This part carries a grinder's upright wheel spindle, about 150 kg, in front of a vertical slide, and 40 are needed a year. Zero is the spindle's axis at the seat of its flange: the spindle's body is Ø219.96 and hangs through, its Ø270 flange rests on top with eight M10 screws on Ø246, the first at 22.5°, and the slide's flat face lies 164 mm behind the axis, 370 mm wide but for a recess 150 mm wide and 3 mm deep down its middle, from 160 mm below the seat to 200 mm above, with M12 threads at x ±160 and heights −100, −10 and 80 mm. Grinding pushes up with 300 N at a point 148 mm in front of the axis, where microns count; a chamber roof with screw heads comes within 158 mm below the seat.

Stiffness and damping decide here, so it is grey iron. At 40 a year I cast it in sand round a foam pattern, which needs no pattern equipment, then relieve it and cut back, bore and flange seat in one set-up, so that the spindle stands square to its slide.

The barrel is Ø280 and 150 mm high, with 30 mm of wall round a Ø220 bore; that leaves nearly 8 mm to the roof's screws. Solid flanks run straight back from it. Two Ø36 cores lighten the thick corners.

The back flange is 370 x 260 x 25 mm and rises 110 mm above the seat, to take the upper bolts. Two 20 mm gussets brace that rise. The spindle's weight makes 1.5 kN x 0.164 m = 246 N m, which puts only about 0.4 kN on each upper M12.

A chamfer at the bore's mouth guides the spindle in. The M10 threads are 24 mm deep.

The model, in FreeCAD:

```python
"""Spindle holder. Zero is the spindle's axis at the barrel's underside; the seat of the spindle's flange is at z = 150."""

import math
import FreeCAD as App
import Part
from FreeCAD import Vector

UP = Vector(0, 0, 1)
DOWN = Vector(0, 0, -1)
RIGHT = Vector(1, 0, 0)
FRONT = Vector(0, -1, 0)


def pm(half, about=0):
    return about - half, about + half


def grid(xs, ys, zs):
    """Every point with one of these x, y and z; each is a number or several."""
    xs, ys, zs = (v if isinstance(v, (tuple, list)) else (v,) for v in (xs, ys, zs))
    return [(x, y, z) for x in xs for y in ys for z in zs]


def circle(d, count, z, start=0):
    turns = [math.radians(start + 360 * k / count) for k in range(count)]
    return [(d / 2 * math.cos(a), d / 2 * math.sin(a), z) for a in turns]


def level(points, z):
    return [(p[0], p[1], z) for p in points]


PITCH = {10: 1.5}
CLEAR = {12: 13.5}
COLUMN_FACE = 900
RAIL_35 = dict(top=48)
TABLE_Y = 500
WHEEL_D = 300
SEGMENT_W = 4
WHEEL_Y = TABLE_Y + (WHEEL_D - SEGMENT_W) / 2  # the segment ring crosses the wafer's centre
H_HOLDER = 225
H_FLANGE = 375
HOUSING_D = 220
SPINDLE_BOLTS = circle(246, 8, 0, 22.5)
LIFT_HALF = 185
LIFT_T = 40
LIFT_BACK = COLUMN_FACE - RAIL_35["top"]
LIFT_FRONT = LIFT_BACK - LIFT_T
HOLDER_D, HOLDER_FLANGE, HOLDER_BOLTS = 280, 25, grid(pm(160), 0, (275, 365, 455))


def drill(shape, points, way, d, depth):
    return shape.cut([Part.makeCylinder(d / 2, depth, Vector(*p), way) for p in points])


def tap(shape, points, way, size, depth):
    """Metric coarse threads; the core hole goes three pitches further."""
    shape = drill(shape, points, way, size, depth)
    return drill(shape, points, way, size - PITCH[size], depth + 3 * PITCH[size])


high, back, r = H_FLANGE - H_HOLDER, LIFT_FRONT - WHEEL_Y, HOLDER_D / 2
web = back - HOLDER_FLANGE

# round at the front, square at the back
outline = Part.Wire([
    Part.Arc(Vector(-r, 0, 0), Vector(0, -r, 0), Vector(r, 0, 0)).toShape(),
    Part.LineSegment(Vector(r, 0, 0), Vector(r, back, 0)).toShape(),
    Part.LineSegment(Vector(r, back, 0), Vector(-r, back, 0)).toShape(),
    Part.LineSegment(Vector(-r, back, 0), Vector(-r, 0, 0)).toShape(),
])
body = Part.Face(outline).extrude(UP * high)

flange = Part.makeBox(2 * LIFT_HALF, HOLDER_FLANGE, 260, Vector(-LIFT_HALF, web, 0))
corners = [e for e in flange.Edges if abs(e.Length - HOLDER_FLANGE) < 1e-6]
flange = flange.makeFillet(10, corners)

gussets = []
for x in (-r, r - 20):
    points = [Vector(x, y, z) for y, z in [(75, high), (web, high), (web, 255), (75, high)]]
    gussets.append(Part.Face(Part.makePolygon(points)).extrude(RIGHT * 20))

holder = body.multiFuse([flange] + gussets).removeSplitter()
holder = holder.cut(Part.makeCylinder(HOUSING_D / 2, high))
holder = drill(holder, grid(pm(101), 118, 0), UP, 36, high)  # cored corners
holder = holder.cut(Part.makeCone(HOUSING_D / 2, (HOUSING_D + 3) / 2, 3, Vector(0, 0, high - 3)))
holder = tap(holder, level(SPINDLE_BOLTS, high), DOWN, 10, 24)
holder = drill(holder, [(x, back, h - H_HOLDER) for x, _, h in HOLDER_BOLTS], FRONT, CLEAR[12], HOLDER_FLANGE)

result = holder.removeSplitter()
Part.show(result)
```
